- The part is the swinging grip of a flush carrying handle, for one hand. It lifts up to 340 N, about 41 mm from its pin.
- All sizes in mm from the pin's axis, with the handle folded against a vertical wall.
- Pin: 5 across, horizontal, held at both ends of a pocket 90 wide.
- Pocket: front face 6 ahead, floor 8 behind, lower wall 46.5 below. Folded, the grip must not stand out of it.
- Rests: two ribs, level with the axis, 32 left and right of the middle and 43 or more below.
- Open stop: the pocket's upper wall, 6 from the axis and leaning 2°, at 92° of swing.
- Return spring: a coil 7.2 across round the pin, 22 to 34 left of the middle. Its end, 0.8 wire, runs on to 42 left, 8 below and 3.2 behind the axis.
- Dry rooms; in plain view. 12,000 a year.

A frame 88 mm wide and 6 mm thick fills the pocket's depth in front of the pin and folds flush. At 12,000 a year I die-cast it in zinc and chrome it; the pin's holes and a 1.5 mm hole for the spring's end are drilled.

Opened, it is a lever propped 6 mm from the pin. Where the finger opening starts, 9.5 mm out, the moment is 340 x 31.5 = 10.7 N m. Two plain arms of 9 x 6 mm would see about 100 MPa there. Cheeks behind the arms, 6 mm deep at the pin and running out 36 mm below it, bring this to about 35 MPa. They also hold the pin.

The grip is 10 mm wide at its ends and 14 mm in the middle, where it bends most: 340 x 70 / 8 = 3 N m on the 79 mm³ that its rounded edges leave, about 38 MPa. The opening is 70 mm wide for the fingers, and its edges are rounded by 1.5 mm. The grip's outer edges, front and rear, are rounded by 1.5 mm too: left square, the rear one would dig into the fingers at 340 N. The back stays flat down to 44.5 mm, so it still lies on the rests, which start at 43 mm.

Behind the top bar a hollow of 4 mm radius clears the spring. The heel's 5.8 mm radius turns past the upper wall, on which the flat face then seats.

The part in FreeCAD (millimetres):

```python
"""Handle bail. A flat frame with a crowned grip. It turns about x in two cheeks behind its back, which lies on z = 0."""

import math

import FreeCAD as App
import Part
from FreeCAD import Vector

SIDES = (-1, 1)
CAST_DRAFT = 2
CAST_ROOT = 0.4
BAIL_W = 88
BAIL_DROP = 46
BAIL_T = 6
BAIL_R = 2
GRIP_W, GRIP_Y, GRIP_CROWN, GRIP_R = 70, (-36, -9.5), 4, 1.5  # the opening for the fingers, from the pivot
CHEEK_FLAT, CHEEK_L, HOOD_R, HEEL_R, HEEL_BLEND = 9, 36, 4, 5.8, 2
PIVOT_BORE = 5.1
SPRING_WIRE = 0.8
SPRING_R = 3.2
SPRING_ARM = 6.4
SPRING_BEND = 1.6
TANG_HOLE = 1.5
TANG_Y, TANG_Z = -SPRING_ARM - SPRING_BEND, (TANG_HOLE - SPRING_WIRE) / 2 - SPRING_R  # the tang bears on the rear of its hole


def patch(u0, u1, v0, v1, z, r=0):
    """A rectangle between two pairs of bounds."""
    if not r:
        corners = [(u0, v0), (u1, v0), (u1, v1), (u0, v1), (u0, v0)]
        return Part.makePolygon([Vector(u, v, z) for u, v in corners])
    k = r * (1 - math.sqrt(0.5))
    curves = [
        Part.LineSegment(Vector(u0 + r, v0, z), Vector(u1 - r, v0, z)),
        Part.Arc(Vector(u1 - r, v0, z), Vector(u1 - k, v0 + k, z), Vector(u1, v0 + r, z)),
        Part.LineSegment(Vector(u1, v0 + r, z), Vector(u1, v1 - r, z)),
        Part.Arc(Vector(u1, v1 - r, z), Vector(u1 - k, v1 - k, z), Vector(u1 - r, v1, z)),
        Part.LineSegment(Vector(u1 - r, v1, z), Vector(u0 + r, v1, z)),
        Part.Arc(Vector(u0 + r, v1, z), Vector(u0 + k, v1 - k, z), Vector(u0, v1 - r, z)),
        Part.LineSegment(Vector(u0, v1 - r, z), Vector(u0, v0 + r, z)),
        Part.Arc(Vector(u0, v0 + r, z), Vector(u0 + k, v0 + k, z), Vector(u0 + r, v0, z)),
    ]
    return Part.Wire([c.toShape() for c in curves])


def drafted_block(u0, u1, v0, v1, height, r=0):
    """A block on z = 0 that narrows by the cast draft towards its far end."""
    d = abs(height) * math.tan(math.radians(CAST_DRAFT))
    near = patch(u0, u1, v0, v1, 0, r)
    far = patch(u0 + d, u1 - d, v0 + d, v1 - d, height, max(r - d, 0))
    return Part.makeLoft([near, far], True, True)


def grip_outline(z):
    """The outline of the finger opening at height z. It has its nominal size on the front."""
    x, (low, high) = GRIP_W / 2, GRIP_Y
    d = (BAIL_T - z) * math.tan(math.radians(CAST_DRAFT))
    r = BAIL_R - d
    crown_r = (x**2 + GRIP_CROWN**2) / (2 * GRIP_CROWN)
    corner_x = x - BAIL_R
    lean = math.asin(corner_x / (crown_r + BAIL_R))
    bottom = low + GRIP_CROWN - crown_r + (crown_r + BAIL_R) * math.cos(lean)
    top = high - BAIL_R
    start = -math.pi / 2 - lean

    def on(s, y, angle):
        """A point on the corner arc at height y, on side s."""
        return Vector(s * (corner_x + r * math.cos(angle)), y + r * math.sin(angle), z)

    curves = [
        Part.Arc(on(1, bottom, start), on(1, bottom, start / 2), on(1, bottom, 0)),
        Part.LineSegment(on(1, bottom, 0), on(1, top, 0)),
        Part.Arc(on(1, top, 0), on(1, top, math.pi / 4), on(1, top, math.pi / 2)),
        Part.LineSegment(on(1, top, math.pi / 2), on(-1, top, math.pi / 2)),
        Part.Arc(on(-1, top, math.pi / 2), on(-1, top, math.pi / 4), on(-1, top, 0)),
        Part.LineSegment(on(-1, top, 0), on(-1, bottom, 0)),
        Part.Arc(on(-1, bottom, 0), on(-1, bottom, start / 2), on(-1, bottom, start)),
        Part.Arc(on(-1, bottom, start), Vector(0, low + GRIP_CROWN + d, z), on(1, bottom, start)),
    ]
    return Part.Wire([c.toShape() for c in curves])


def bail_hood():
    """The room for pin and spring behind the bail's top bar."""
    slope = math.radians(2 * CAST_DRAFT)
    x = GRIP_W / 2
    cx = x - HOOD_R * math.tan(slope) - CAST_ROOT * math.tan(math.pi / 4 - slope / 2)
    cy = HOOD_R - CAST_ROOT

    def on(s, angle):
        return Vector(s * (cx + CAST_ROOT * math.cos(angle)), cy + CAST_ROOT * math.sin(angle), 0)

    middle = (slope + math.pi / 2) / 2
    curves = [
        Part.LineSegment(Vector(-x, 0, 0), Vector(x, 0, 0)),
        Part.LineSegment(Vector(x, 0, 0), on(1, slope)),
        Part.Arc(on(1, slope), on(1, middle), on(1, math.pi / 2)),
        Part.LineSegment(on(1, math.pi / 2), on(-1, math.pi / 2)),
        Part.Arc(on(-1, math.pi / 2), on(-1, middle), on(-1, slope)),
        Part.LineSegment(on(-1, slope), Vector(-x, 0, 0)),
    ]
    section = Part.Face(Part.Wire([c.toShape() for c in curves]))
    return section.revolve(Vector(0, 0, 0), Vector(1, 0, 0), 180)


drilled = True

x, (low, high) = GRIP_W / 2, GRIP_Y
bail = drafted_block(-BAIL_W / 2, BAIL_W / 2, -BAIL_DROP, 2 * BAIL_T, BAIL_T, BAIL_R)
cheeks = []
for s in SIDES:
    u0, u1 = sorted((s * (x + BAIL_R), s * BAIL_W / 2))
    cheeks.append(drafted_block(u0, u1, -CHEEK_L, 2 * BAIL_T, -2 * BAIL_T))
bail = bail.multiFuse(cheeks).removeSplitter()

drop = BAIL_DROP + 0.02  # just clear of the grip's lower face, which keeps its draft between the rounds
lean = BAIL_T * math.tan(math.radians(CAST_DRAFT))
points = [(0, HEEL_R), (-HEEL_BLEND, BAIL_T), (lean - drop, BAIL_T), (-drop, 0), (-CHEEK_L, 0), (-CHEEK_FLAT, -BAIL_T), (0, -HEEL_R)]
points = [Vector(-BAIL_W, y, z) for y, z in points]
heel = Part.Arc(points[-1], Vector(-BAIL_W, HEEL_R, 0), points[0]).toShape()
side = Part.Face(Part.Wire(Part.makePolygon(points).Edges + [heel]))
form = side.extrude(Vector(2 * BAIL_W, 0, 0))
# the grip's outer edges, front and rear, are rounded for the fingers
outer = [e for e in form.Edges if e.BoundBox.ZLength < 1 and e.CenterOfMass.y < 1 - BAIL_DROP]
bail = bail.common(form.makeFillet(GRIP_R, outer)).removeSplitter()

opening = Part.makeLoft([grip_outline(-1), grip_outline(BAIL_T + 1)], True, True)
bail = bail.cut(opening).removeSplitter()
rims = [
    e for e in bail.Edges
    if e.BoundBox.ZLength < 1
    and abs(e.CenterOfMass.x) < x + 1
    and low - 1 < e.CenterOfMass.y < high + 1
]
bail = bail.makeFillet(GRIP_R, rims)
bail = bail.cut(bail_hood())
if drilled:
    bail = bail.cut(Part.makeCylinder(PIVOT_BORE / 2, 2 * BAIL_W, Vector(-BAIL_W, 0, 0), Vector(1, 0, 0)))
    # takes the spring's tang
    bail = bail.cut(Part.makeCylinder(TANG_HOLE / 2, BAIL_W, Vector(-BAIL_W, TANG_Y, TANG_Z), Vector(1, 0, 0)))

result = bail.removeSplitter()
Part.show(result)
```
